We need the nozzle for a drone that oils railway switches from a lance. It puts 1 to 5 ml on a steel plate just below, in shots of up to two seconds, from oil at 6 bar or less. Aim for about 3 ml/s.

It screws into a plug whose lower face, 16 mm across, is the datum. The plug has an M5 thread, 10 mm deep, with a seat at its mouth 5.6 mm wide and 1.5 mm deep for an O-ring of 4 × 1 mm. Crews replace a blocked nozzle at the trackside with a small spanner. It will touch rails now and then. Drips after the shot are unwelcome. 20 a year, plus spares.

Turned from 8 mm hexagon brass bar, the nozzle has its spanner flats already, and free-cutting brass suits a fine drill.

The jet is 0.8 mm wide and only about 2.6 mm long, so it drills easily and clears with a wire; behind it the bore is 2 mm. As a sharp hole at 6 bar it would pass 0.5 mm² × 36 m/s × 0.6 = 11 ml/s. Thick oil and the line before it should bring that to around 3 ml/s, which a test has to confirm.

The body stands 8 mm below the plug. Its nose tapers to a face 2.4 mm across, which leaves a drop little to hang on. Above the hexagon a 4 mm neck, 1.5 mm long, carries the O-ring in the plug's seat, and an M5 stud follows. Overall length is 16.6 mm.

CAD program (build123d, mm):

```python
"""Nozzle. The face of its nose lies on z = 0 and its stud points up; the plug's lower face, the datum, is at z = 8."""

from build123d import *

NOZZLE_H, NOZZLE_AF, NOZZLE_CONE, NOZZLE_STUD, NOZZLE_BORE, NOZZLE_JET = 8, 8, 3, 8, 2, 0.8
SEAL_BORE = 4
SEAL_W = 1.5


def half_section(points):
    """The half section of a round piece, from its (radius, z) corners."""
    with BuildSketch(Plane.XZ) as section:
        with BuildLine():
            Polyline(*points, close=True)
        make_face()
    return section.sketch


NOZZLE_NOSE = [(1.2, 0), (NOZZLE_AF / 2 - 0.5, NOZZLE_CONE), (NOZZLE_AF / 2 + 1, NOZZLE_CONE + 0.8)]
NOZZLE_TAIL = [(NOZZLE_AF / 2 + 1, NOZZLE_H), (SEAL_BORE / 2, NOZZLE_H), (SEAL_BORE / 2, NOZZLE_H + SEAL_W), (2.5, NOZZLE_H + SEAL_W),
               (2.5, NOZZLE_H + NOZZLE_STUD), (1.9, NOZZLE_H + NOZZLE_STUD + 0.6)]
NOZZLE_L = NOZZLE_TAIL[-1][1]

with BuildPart() as nozzle:
    revolve(half_section([(NOZZLE_JET / 2, 0), *NOZZLE_NOSE, *NOZZLE_TAIL, (NOZZLE_BORE / 2, NOZZLE_L), (NOZZLE_BORE / 2, NOZZLE_CONE), (NOZZLE_JET / 2, NOZZLE_CONE - 0.36)]), Axis.Z)
    with BuildSketch():
        RegularPolygon(NOZZLE_AF / 2, 6, major_radius=False)
    extrude(amount=NOZZLE_L, mode=Mode.INTERSECT)

result = nozzle.part
```
